This 1760 mm upright fills the 129 mm between a switchgear cubicle's door opening and its left side wall, which starts 20 mm behind the front face, and carries two hand drives backed by a shared 8 mm plate. In mm from the opening and the foot, the drives' axes lie 74 in at 565 and 1100, each with four M8 bolts 38 to either side, 88 below and 38 above; interlock teeth pass within 30 of each axis, and 10 mm rods pushing up to about 1.7 kN pass 6 to 16 nearer the opening at 510 to 655 and 1035 to 1155. A 22.5 mm key release sits 20 in at 1402 and two 40 x 16 devices 55 in at 1532 and 1626; door cams of 66 mm radius, 3 thick, turn 46 into the opening, 20 behind the face, at 520, 1020 and 1475. An inner screen's 4.8 mm tapping screw enters the side of the opening 42 behind the face at 660, M6 earth screws sit 36 in at 380 and 915, four spare 3.2 mm rivet holes lie 19 and 91 in at 1532 and 1652, and 40 uprights are needed a year.

Nearly everything on this upright is an opening at a given place, so it is laser-cut from 2 mm S235 and folded twice.

The rods' thrust decides the section. The flange along the door opening is 60 mm deep. Taken alone it is (60 / 20)² = 9 times as strong in bending as a 20 mm one. The outer flange is only 20 mm deep, because the side wall begins there.

The door cams hook through the deep flange. A 66 mm cam crosses it 46 mm from its axis, so its tip sweeps √(66² - 46²) = 47 mm up or down. Slots of 110 x 5 mm clear that, and leave 35 mm of flange whole behind them.

At each drive, tooth and rod share one stepped opening. The M8 bolts pass through 9 mm holes and clamp the sheet against the plate behind, which spreads the load.

CAD program (FreeCAD, mm):

```python
"""Left incomer stile.

x runs from the cubicle's middle, so the door opening's edge lies at -270; y runs back from the front face, z up from the foot.
"""

import FreeCAD as App
import Part
from FreeCAD import Vector
import math

SIDES = (-1, 1)
TAPPING_PILOT = 3.8
EARTH_PILOT = 5
SHEET = 2
DOOR_D = 20
DOOR_GAP = 4
CUBICLE_W = 800
CUBICLE_H = 1760
EDGE = CUBICLE_W / 2 - 1
STILE_D = 60
CAM_SLOT = (5, 110)
LEVER_T = 10
ROD_X = (6, 16)
DRIVE_BOLTS = [(x, z) for x in (-38, 38) for z in (-88, 38)]
BOND_Z = -185  # earth screw under each drive
ROD_SLOTS = {25: (-65, 55), 50: (-55, 90)}
DRIVE_HOLE = 9
RIVET_HOLE = 3.2
SCREEN_SCREW_Y = 42
SCREEN_SCREW_Z = 660
DOOR_X = -266
LOCKS = (1020, 1475, 520)
TEST_SPOTS = [(-325, z) for z in (1532, 1626)]
FITTINGS = {"Key release": [(-290, 1402)], "Test socket": TEST_SPOTS[1:], "Trip lever": TEST_SPOTS[:1]}
HOLES = [(-325 + s * 36, z) for z in (1532, 1652) for s in SIDES]
CUT_OUTS = {"Test socket": (40, 16), "Trip lever": (40, 16)}  # the others take the 22 mm hole
DEVICE_HOLE = 22.5
DRIVES = {  # x, z and lever setting
    "Bus isolator rod": (-344, 1100, 25),
    "Breaker earthing rod": (-344, 565, 50),
}


def about(size, middle=0):
    return middle - size / 2, middle + size / 2


def line(start, end):
    return Part.LineSegment(Vector(*start), Vector(*end)).toShape()


def bend(x, y, r, side):
    """A quarter bend about x, y, from the front sheet to the flange on that side."""
    k = r * math.sqrt(0.5)
    return Part.Arc(Vector(x, y - r, 0), Vector(x + side * k, y - k, 0), Vector(x + side * r, y, 0)).toShape()


def drill(d, spots):
    """Cutters for round holes in the front sheet."""
    return [Part.makeCylinder(d / 2, SHEET + 2, Vector(x, -1, z), Vector(0, 1, 0)) for x, z in spots]


def opening(xs, zs):
    """Cutter for a rectangular opening in the front sheet."""
    return Part.makeBox(xs[1] - xs[0], SHEET + 2, zs[1] - zs[0], Vector(xs[0], -1, zs[0]))


def cam_slot(x, y, z):
    """Cutter for an upright slot in the door flange, starting at x."""
    r, h = CAM_SLOT[0] / 2, (CAM_SLOT[1] - CAM_SLOT[0]) / 2
    edges = [
        line((x, y - r, z - h), (x, y - r, z + h)),
        Part.Arc(Vector(x, y - r, z + h), Vector(x, y, z + h + r), Vector(x, y + r, z + h)).toShape(),
        line((x, y + r, z + h), (x, y + r, z - h)),
        Part.Arc(Vector(x, y + r, z - h), Vector(x, y, z - h - r), Vector(x, y - r, z - h)).toShape(),
    ]
    return Part.Face(Part.Wire(edges)).extrude(Vector(SHEET + 2, 0, 0))


inner, outer = DOOR_X - (DOOR_GAP + SHEET / 2), -(EDGE - SHEET / 2)
left, right = outer - SHEET / 2, inner + SHEET / 2
R = 2 * SHEET  # outside radius of the bends

section = [
    line((left + R, 0, 0), (right - R, 0, 0)),
    bend(right - R, R, R, 1),
    line((right, R, 0), (right, STILE_D, 0)),
    line((right, STILE_D, 0), (right - SHEET, STILE_D, 0)),
    line((right - SHEET, STILE_D, 0), (right - SHEET, R, 0)),
    bend(right - R, R, R - SHEET, 1),
    line((right - R, SHEET, 0), (left + R, SHEET, 0)),
    bend(left + R, R, R - SHEET, -1),
    line((left + SHEET, R, 0), (left + SHEET, DOOR_D, 0)),
    line((left + SHEET, DOOR_D, 0), (left, DOOR_D, 0)),
    line((left, DOOR_D, 0), (left, R, 0)),
    bend(left + R, R, R, -1),
]
upright = Part.Face(Part.Wire(section)).extrude(Vector(0, 0, CUBICLE_H))

# door flange
flange_x = inner - SHEET / 2 - 1
cutters = [Part.makeCylinder(TAPPING_PILOT / 2, SHEET + 2, Vector(flange_x, SCREEN_SCREW_Y, SCREEN_SCREW_Z), Vector(1, 0, 0))]
cutters += [cam_slot(flange_x, DOOR_D + CAM_SLOT[0] / 2, lock) for lock in LOCKS]

# front sheet
for device, spots in FITTINGS.items():
    if device in CUT_OUTS:
        w, h = CUT_OUTS[device]
        cutters += [opening(about(w, x), about(h, z)) for x, z in spots]
    else:
        cutters += drill(DEVICE_HOLE, spots)
for x, z, setting in DRIVES.values():
    cutters += drill(DRIVE_HOLE, [(x + u, z + v) for u, v in DRIVE_BOLTS])
    rod = opening((x + ROD_X[0] - 1, x + ROD_X[1] + 3), [z + v for v in ROD_SLOTS[setting]])
    lever = opening(about(LEVER_T, x), about(60, z))
    cutters.append(rod.fuse(lever).removeSplitter())
    cutters += drill(EARTH_PILOT, [(x - DRIVE_BOLTS[0][0], z + BOND_Z)])
cutters += drill(RIVET_HOLE, HOLES)

result = upright.cut(cutters)
Part.show(result)
```
